A patrol robot's wheel steers about an upright pin that hangs below an aluminium gear case. This part holds the pin's bearings. Datum: the case's underside, z up, on the pin's axis.
- Case: 54 mm centring bore; eight M5 threads on a 69 mm circle, 10 mm deep.
- Bearings 25 × 47 × 12, sealed: z = -85 to -73 and -15 to -3.
- A gear's hub, 32 mm across, turns just above the upper bearing. The pin's flange turns below, its top at z = -92.
- All of it moves ±20 mm with the springs, through a rubber ring of 56.6 mm bore and a 90 mm opening in a plate whose top is at z = -26.
- Loads: 640 N upward on the pin; 450 N sideways at the ground, z = -359. With the wheel off the ground, about 110 N hangs from it.
- Splashed from below. 200 a year.

The pin's upward load should meet solid metal, so the upper bearing sits against a shoulder of 42 mm bore, which also clears the gear's hub. The lower bearing only needs a circlip below it, for the 110 N when the wheel hangs.

Both seats are one 46.99 mm bore, turned from below in one chucking, so they are in line. The body is 56 mm outside, to slide in the rubber ring, and ends 1 mm above the turning flange. At its root, 450 N × 353 mm = 159 N m gives 18 MPa in 6061-T6.

A flange of 82 mm, 6 mm thick, passes the 90 mm opening. Eight countersunk M5 screws hold it, the hardest pulled with about 1.2 kN. A 3 mm spigot of 53.97 mm centres it in the case. Anodising stands the splash.

CAD program (build123d, mm):

```python
"""Kingpin sleeve. Here z runs up from the ground, so the case's underside lies at z = 359."""

import math
from build123d import *

LEAD_IN = 0.5
CLEAR = {3: 3.4, 4: 4.5, 5: 5.5, 6: 6.6}  # ISO 273, medium
SINK = 2.24  # ISO 10642 head, in diameters
CLIPS = {17: (16.2, 1, 1.1, 22), 22: (21, 1.2, 1.3, 27.5), 35: (37, 1.5, 1.6, 29.5), 47: (49.5, 1.75, 1.85, 40)}  # DIN 471, 472: groove, thickness, slot, free edge
KING_BEARING_Z = (274, 344)
CARRIER_Z = 359
SLEEVE_OUT = [(56, 268, 353), (82, 353, CARRIER_Z), (53.97, CARRIER_Z, 362)]
SLEEVE_IN = [(46.99, 268, 356), (42, 356, 362)]
SLEEVE_PCD = 69
SLEEVE_SCREWS = 8


def ring_of(d, count, start=0):
    return [(d / 2 * math.cos(a), d / 2 * math.sin(a)) for a in (math.radians(start + k * 360 / count) for k in range(count))]


def stepped(steps, bore=False, blind=False):
    """The (diameter, z) points of a turned outline, with a lead-in on every outside corner."""
    points, way = [], 1 if bore else -1
    for k, (d, z0, z1) in enumerate(steps):
        low = k == 0 or (steps[k - 1][0] - d) * way > 0
        high = not blind if k == len(steps) - 1 else (steps[k + 1][0] - d) * way > 0
        points += [(d + 2 * LEAD_IN * way, z0), (d, z0 + LEAD_IN)] if low else [(d, z0)]
        points += [(d, z1 - LEAD_IN), (d + 2 * LEAD_IN * way, z1)] if high else [(d, z1)]
    return points


def section(outside, inside=()):
    """Half the section of a turned piece, from (diameter, z) points that rise with z."""
    inside = list(inside) or [(0, outside[0][1])]
    if inside[-1][1] < outside[-1][1]:
        inside += [(0, inside[-1][1])] * (inside[-1][0] > 0) + [(0, outside[-1][1])]
    with BuildSketch(Plane.XZ) as half:
        Polygon(*[(d / 2, z) for d, z in outside + inside[::-1]], align=None)
    return half.sketch


def band(outside, bore, z0, z1, plane=Plane.XY):
    with BuildPart() as ring:
        with BuildSketch(plane.offset(z0)):
            Circle(outside / 2)
            if bore:
                Circle(bore / 2, mode=Mode.SUBTRACT)
        extrude(amount=z1 - z0)
    return ring.part


def on(plane, spots):
    return [plane.location * Pos(x, y) for x, y in spots]


def under(z):
    return Plane((0, 0, z), x_dir=(1, 0, 0), z_dir=(0, 0, -1))


def groove(size, z, way):
    """The room of a circlip's groove that starts at z."""
    root, _, slot, _ = CLIPS[size]
    return band(*((size + 1, root) if root < size else (root, size - 1)), *sorted((z, z + way * slot)))


SLEEVE_SPOTS = ring_of(SLEEVE_PCD, SLEEVE_SCREWS, 180 / SLEEVE_SCREWS)

with BuildPart() as sleeve:
    revolve(section(stepped(SLEEVE_OUT), stepped(SLEEVE_IN, True)), Axis.Z)
    add(groove(47, KING_BEARING_Z[0], -1), mode=Mode.SUBTRACT)
    with Locations(*on(under(SLEEVE_OUT[1][1]), SLEEVE_SPOTS)):
        CounterSinkHole(CLEAR[5] / 2, SINK * 2.5, 8, 90)

result = sleeve.part
```
